- Closes the open end of a planet carrier and supports the rear ends of its three planet pins.
- Datum: the flat ends of the carrier's posts, on the gearbox axis.
- Pins: 15.99 mm across, 120° apart on a 32.4 mm radius, reaching 4.8 mm past the datum. They must sit tight.
- The posts have six M5 threads on a 72 mm circle, 13° either side of midway between pins.
- A sun gear 34.2 across passes through the middle.
- Ring gear teeth surround it at 95.4 across.
- The next carrier turns 6.2 mm behind the datum, with a thrust washer 35 × 52 × 1 between.
- Load: half of the carrier's torque, so 361 N·m in an emergency stop.
- Yearly need: 2,000.

This is a flat disc with holes, so it is laser cut from C45 sheet. A laser edge is too rough for a press fit, so the pin holes are then reamed in a jig to 15.96, 0.03 under the pins. A 0.3 mm lead-in on the side that meets the pins starts them straight.

At 5 mm thick it covers the pins' ends and leaves 1.2 mm before the next carrier for the thrust washer. Screw heads can't stand out there, so the six holes are countersunk to 11.8, which sinks the heads 0.3.

In an emergency stop each screw sees 361/0.036/6 = 1.7 kN sideways. Friction takes about 7,000 × 0.1 = 700 N of it, and the conical heads bear on their seats for the rest.

The outside is 92, which clears the ring's teeth by 1.7 mm. The 37 mm bore clears the sun by 1.4.

The part in OpenSCAD (millimetres):

```openscad
// Carrier plate.

$fn = 192;
eps = 0.01;

PRESS = 0.03;  // the planet pins in their holes
MODULE = 0.9;
OUTPUT_SUN_TEETH = 36;
OUTPUT_PLANET_TEETH = 36;
OUTPUT_ORBIT = MODULE * (OUTPUT_SUN_TEETH + OUTPUT_PLANET_TEETH) / 2;
PLANET_ANGLES = [0, 120, 240];
NEEDLE_CAGE = [16, 22];  // K16x22x20 between each pin and its planet: L10 is 40,000 hours at the rated load
PIN_D = NEEDLE_CAGE[0] - 0.01;
PIN_HOLE = PIN_D - PRESS;
PIN_LEAD_IN = 0.3;
CARRIER_D = 92;
GATE_W = 37;
PLATE_T = 5;
POST_SCREW = 5;
POST_CIRCLE = 72;
POST_HOLE = 5.5;
POST_HEAD_SUNK = 0.3;  // below the rear face, clear of the next carrier
POST_SINK = 2.24 * POST_SCREW + 2 * POST_HEAD_SUNK;
POST_ANGLES = [for (a = PLANET_ANGLES, side = [-1, 1]) a + 60 + side * 13];

// Places its children on a bolt circle.
module circle_of(d, angles) {
    for (a = angles)
        rotate([0, 0, a]) translate([d / 2, 0, 0]) children();
}

// Through hole with a 90 degree countersink: mouth at z = 0, running up.
module countersunk_hole(r, sink_r) {
    rotate_extrude()
        polygon([
            [0, -eps],
            [sink_r + eps, -eps],
            [r, sink_r - r],
            [r, PLATE_T + eps],
            [0, PLATE_T + eps]
        ]);
}

difference() {
    cylinder(h = PLATE_T, d = CARRIER_D);
    translate([0, 0, -eps])
        cylinder(h = PLATE_T + 2 * eps, d = GATE_W);

    // planet pins, led in from the front face
    circle_of(2 * OUTPUT_ORBIT, PLANET_ANGLES)
        countersunk_hole(PIN_HOLE / 2, PIN_HOLE / 2 + PIN_LEAD_IN);

    // post screws, heads sunk in the rear face
    translate([0, 0, PLATE_T])
        mirror([0, 0, 1])
            circle_of(POST_CIRCLE, POST_ANGLES)
                countersunk_hole(POST_HOLE / 2, POST_SINK / 2);
}
```
